- A prosthetic thumb swings about a 4 mm steel shaft and must stay in two places, 68 degrees apart, until the other hand moves it. This part carries the shaft's rear end and holds the thumb in both places.
- Datum: the shaft's axis; angles count from the palm's outward normal toward the thumb side.
- The thumb's hub turns 0.1 mm from this part. A 5 mm steel ball in it, 8 mm from the axis, presses with 37 N at rest and up to 55 N when pushed back. Rest places: −7 and 61 degrees.
- Holding torque wanted: 0.5 N m.
- The palm frame's face is 12 mm from the axis. M2 screws come through it 2 mm behind the hub-side face, at 4.1 mm to the thumb side and 2.1 mm to the other.
- A push on the thumb pulls this part off the frame with up to 520 N.
- Sweat. 250 a year.

The ball needs seats steep enough to hold and a track that does not wear. Each seat is a plain 4.1 mm hole. The 5 mm ball sinks 1.07 mm into it and touches the rim at 55 degrees, so it holds 37 N × tan 55° × 8 mm = 0.42 N m without friction. With friction the estimate is 0.65 N m, to be tested.

Stainless 420 resists sweat and can be hardened. The plate is milled from flat, 4 mm thick. Only the ball's track is hardened, to 52 HRC, then track and bore are ground. The threads in the foot stay tough.

The outline wraps both seats with 3.2 mm radius, which leaves 1.15 mm of metal round each hole, and runs down to a foot 12 mm wide. Two M2 threads there, 6 mm deep, share the 520 N. The one nearer the shaft's line takes 520 × 4.1 / 6.2 = 344 N: 344 / 2.07 mm² = 166 MPa in its screw. The shaft's bore is 0.02 mm under size, for a press fit.

The part in build123d (millimetres):

```python
"""Detent plate."""

import math
from build123d import *

SWING_OPPOSED, SWING_TRAVEL = -7, 68  # from the palm's normal
PIN_PRESS = 0.02
SIDE_PLAY = 0.1
LEAD_IN = 0.3
FOOT_THREAD = 6
SWING_AT = (-36, 22, 24)
SWING_SHAFT_D = 4
HUB_L = 14
MOUNT_LUG = 4
MOUNT_FOOT_Z = 1
MOUNT_FOOT_W = 12
MOUNT_SCREW_Z = 3.1
DETENT_R = 8
SEAT_D = 4.1
SEAT_RIM = 3.2
CHASSIS_FACE = 10


def polar(r, angle, at=(0, 0)):
    return at[0] + r * math.cos(math.radians(angle)), at[1] + r * math.sin(math.radians(angle))


def heading(a, b):
    return math.degrees(math.atan2(b[1] - a[1], b[0] - a[0]))


TO_X = Rot(0, 90, 0)
TO_BACK = Rot(90, 0, 0)
SEATS = [polar(DETENT_R, SWING_OPPOSED + angle) for angle in (0, SWING_TRAVEL)]
LUG_X, MOUNT_FOOT = HUB_L / 2 + SIDE_PLAY, CHASSIS_FACE - SWING_AT[1]
MOUNT_SCREWS = [(x * (LUG_X + MOUNT_LUG / 2), MOUNT_FOOT_Z + z * MOUNT_SCREW_Z) for x in (-1, 1) for z in (-1, 1)]


def outline(corners, plane=Plane.XY):
    """A polygon through (x, y), or (x, y, corner radius)."""
    with BuildSketch() as s:
        Polygon(*[c[:2] for c in corners], align=None)
        for x, y, r in (c for c in corners if len(c) > 2 and c[2]):
            fillet(s.vertices().sort_by_distance((x, y, 0))[0], r)
    return plane * s.sketch


def belt(circles, plane=Plane.XY):
    """The outline that wraps circles (x, y, radius) anticlockwise; radius 0 is a corner, a negative one a hollow."""
    runs = []
    for a, b in zip(circles, [*circles[1:], circles[0]]):
        out = heading(a, b) - math.degrees(math.acos((a[2] - b[2]) / math.dist(a[:2], b[:2])))
        runs.append((polar(a[2], out, a), polar(b[2], out, b), polar(1, out + 90), b[2]))
    with BuildSketch() as s:
        with BuildLine():
            for (start, end, along, r), following in zip(runs, [*runs[1:], runs[0]]):
                Line(start, end)
                if r:
                    TangentArc(end, following[0], tangent=along)
        make_face()
    return plane * s.sketch


def disc(frame, d):
    with BuildSketch() as s:
        Circle(d / 2)
    return frame * s.sketch


def bore(frame, d, depth):
    """A hole from the frame's origin, down its Z."""
    extrude(disc(frame, d), -depth, mode=Mode.SUBTRACT)


def tapped(frame, d, pitch, depth):
    """A blind thread, with the tap drill's run-out under it."""
    bore(frame, d, depth)
    bore(frame, d - pitch, depth + 2 * pitch)


def lead_in(frame, d):
    """The chamfer at the mouth of a hole."""
    r = d / 2 + LEAD_IN
    revolve(frame * outline([(0, 0), (0, -r), (r, 0)], Plane.XZ), Axis(frame), mode=Mode.SUBTRACT)


def swing_lug(side, rounds):
    """One of the two lugs that carry the swing shaft, with the threads in its foot."""
    foot = [(MOUNT_FOOT, MOUNT_FOOT_Z + z * MOUNT_FOOT_W / 2, 0) for z in (1, -1)]
    extrude(belt([*rounds, *foot], Plane.YZ.offset(side * LUG_X)), side * MOUNT_LUG)
    mouth = Pos(side * LUG_X, 0) * Rot(0, -90 * side, 0)
    bore(mouth, SWING_SHAFT_D - PIN_PRESS, MOUNT_LUG)
    lead_in(mouth, SWING_SHAFT_D)
    for x, z in MOUNT_SCREWS:
        if x * side > 0:
            tapped(Pos(x, MOUNT_FOOT, z) * TO_BACK, 2, 0.4, FOOT_THREAD)


with BuildPart() as p:
    swing_lug(1, [(*seat, SEAT_RIM) for seat in SEATS])
    for seat in SEATS:
        bore(Pos(LUG_X + MOUNT_LUG, *seat) * TO_X, SEAT_D, MOUNT_LUG)

result = p.part
```
